Each drive wheel of a 660 kg loaded robot slides up and down on two upright rods, pressed down by springs. This part holds the springs' upper ends and ties the rods' tops together.

Datum: midway between the two slide rods, on the plane of the rods' tops; x runs along the robot, y outboard.

- Slide rods: 16 mm, at x = ±112, y = 0. A third rod stands at x = 92, y = −63. All have M8 threads in their tops.
- Springs: 42 mm across, round both slide rods, up to 380 N each.
- A rubber stop meets the part from below at the datum. If a kerb lifts the castors, it presses with 2.4 kN.
- Two cables, 5 and 8 mm, run side by side under the part along x and must be held at x = 66, between y = −41 and −54.
- The cover's wall is 29 mm outboard of the slide rods.
- Indoors, dusty. 600 a year.

Everything here is flat, so the part is one laser-cut plate in 8 mm S355, zinc-plated, with three 9 mm holes for M8 screws.

Its outline runs at least 23 mm outside the lines between the rods. That covers the 42 mm springs and stays about 6 mm off the cover's wall. The springs press right beside the rods' screws and hardly bend the plate. Tying in the third rod braces the slide rods sideways.

The rubber stop sets the thickness. Taken as a beam over the 224 mm between the rods, the moment is 2400 × 224/4 = 134 N m. The section at the datum is about 94 × 8 mm, which gives 134 MPa.

For the cables, a 64 × 22 mm window and a 14 × 8 mm slot leave a web 13 mm wide, the width of both cables together. A cable tie goes round the web and holds them flat against the underside.

CAD program (build123d, mm):

```python
"""Spring plate, with its underside on z = 0. Here y is measured from the robot's centre line, so the datum lies at y = 305."""

from build123d import *

TRACK = 610
ROD_X = 112
THIRD_ROD = (92, 242)
SPRING_D = 42
SPRING_PLATE_Z, SPRING_PLATE_T, WINDOW, WINDOW_AT = 206, 8, (64, 22), (52, TRACK / 2 - 30)
WHEEL_LEADS, WHEEL_TIE_X, WHEEL_TIE_SLOT = (5, 8), 66, (14, 8)  # the two cables, and the place and size of their tie's slot
FLIP = Rot(180, 0, 0)
CLEARANCE = {3: 3.4, 4: 4.5, 5: 5.5, 6: 6.6, 8: 9}  # ISO 273, medium


def plan_of(places):
    return [(place.position.X, place.position.Y) for place in places]


SLIDE_RODS = [Pos(x, TRACK / 2) for x in (ROD_X, -ROD_X)]
WHEEL_TIE = Pos(WHEEL_TIE_X, WINDOW_AT[1] - WINDOW[1] / 2, SPRING_PLATE_Z) * FLIP  # the tie, at the window's inboard edge; its z is the height in the robot

rods = [*plan_of(SLIDE_RODS), THIRD_ROD]
with BuildPart() as plate:
    with BuildSketch():
        Polygon(rods[0], rods[1], (20, THIRD_ROD[1] + 8), rods[2], align=None)
        offset(amount=SPRING_D / 2 + 2)
        with Locations(WINDOW_AT):
            SlotOverall(*WINDOW, mode=Mode.SUBTRACT)
        with Locations((WHEEL_TIE_X, WHEEL_TIE.position.Y - sum(WHEEL_LEADS) - WHEEL_TIE_SLOT[1] / 2)):
            SlotOverall(*WHEEL_TIE_SLOT, mode=Mode.SUBTRACT)
        with Locations(rods):
            Circle(CLEARANCE[8] / 2, mode=Mode.SUBTRACT)
    extrude(amount=SPRING_PLATE_T)

result = plate.part
```
